An uncrewed boat's power electronics sit in a sealed box inside the hull, and 60 W of their heat must reach the sea through the bottom. Take the outside of the 4 mm plastic skin as zero, on the axis of a hole that you may size. The underside of the electronics' mounting plate lies 57.2 mm above it, and four M4 screws come down through the plate on a 36 mm circle. The box's floor, 48.7 mm up, has a 64 mm hole around your part. Outside, the keel's flank is 60 mm from the axis. The part stands in salt water for months and must keep the hull tight. We need 12 a year.

The heat has to cross 57 mm from plate to skin, so the part is a solid bar of 6061 aluminium. At 56 mm diameter, 60 W over 57 mm drops about 60 × 0.057 / (167 × 0.00246) = 8 K; most of the remaining rise is at the water.

A 110 mm flange gives the sea a wide face and stays 5 mm off the keel. Its edge tapers over 5 mm, so that it disturbs the flow less. The flange's upper face stops 0.15 mm short of the skin at the axis, which leaves a bed for sealant. The hull's bottom curves up away from the keel, so the gap grows to about 0.7 mm at the outboard rim, and the sealant must be laid thick enough to fill it.

Above it, an M60 × 2 thread runs to 24 mm for a hull nut. The bar then steps down to 56 mm, so it passes both the nut and the hole in the box's floor. Four M4 holes, threaded 12 mm deep, pull the plate onto the flat top. The body is round, so it is turned and threaded on a stub that is then faced away. Anodising protects it from salt water.

CAD program (CadQuery, mm):

```python
"""Heat sink."""

from math import radians, tan
import cadquery as cq

BOND = 0.15
SINK_D = 60
SINK_FLANGE = (110, 6)
SINK_THREAD_TOP = 24
SINK_TOP_D = 56
SINK_SCREW_R = 18
SINK_H = 57.2

COARSE = {3: 0.5, 4: 0.7, 5: 0.8, 6: 1, 8: 1.25, 10: 1.5}

HEAT_SINK = [(SINK_FLANGE[0] / 2 - 10, -SINK_FLANGE[1]), (SINK_FLANGE[0] / 2, -1), (SINK_FLANGE[0] / 2, -BOND), (SINK_D / 2, -BOND), (SINK_D / 2, SINK_THREAD_TOP),
             (SINK_TOP_D / 2, SINK_THREAD_TOP + 2), (SINK_TOP_D / 2, SINK_H - 0.5), (SINK_TOP_D / 2 - 0.5, SINK_H)]


def turned(outer):
    """A solid about z from its outer outline, rising."""
    points = [*outer, (0, outer[-1][1])]
    if outer[0][0] > 0:
        points.append((0, outer[0][1]))
    return cq.Workplane("XZ").polyline(points).close().revolve(360, (0, 0, 0), (0, 1, 0))


def tapped(d, length):
    """What the drill and tap take out, going down from the origin."""
    pitch = COARSE[d]
    depth = length + 3 * pitch
    core = (d - pitch) / 2
    return turned([(0, -depth - core * tan(radians(31))), (core, -depth), (core, -length), (d / 2, -length), (d / 2, 1.5)])


screw_hole = tapped(4, 12).val()
sink_holes = (
    cq.Workplane("XY", origin=(0, 0, SINK_H))
    .polarArray(SINK_SCREW_R, 45, 360, 4)
    .eachpoint(lambda loc: screw_hole.moved(loc), useLocalCoordinates=True)
)

result = turned(HEAT_SINK).cut(sink_holes)
```
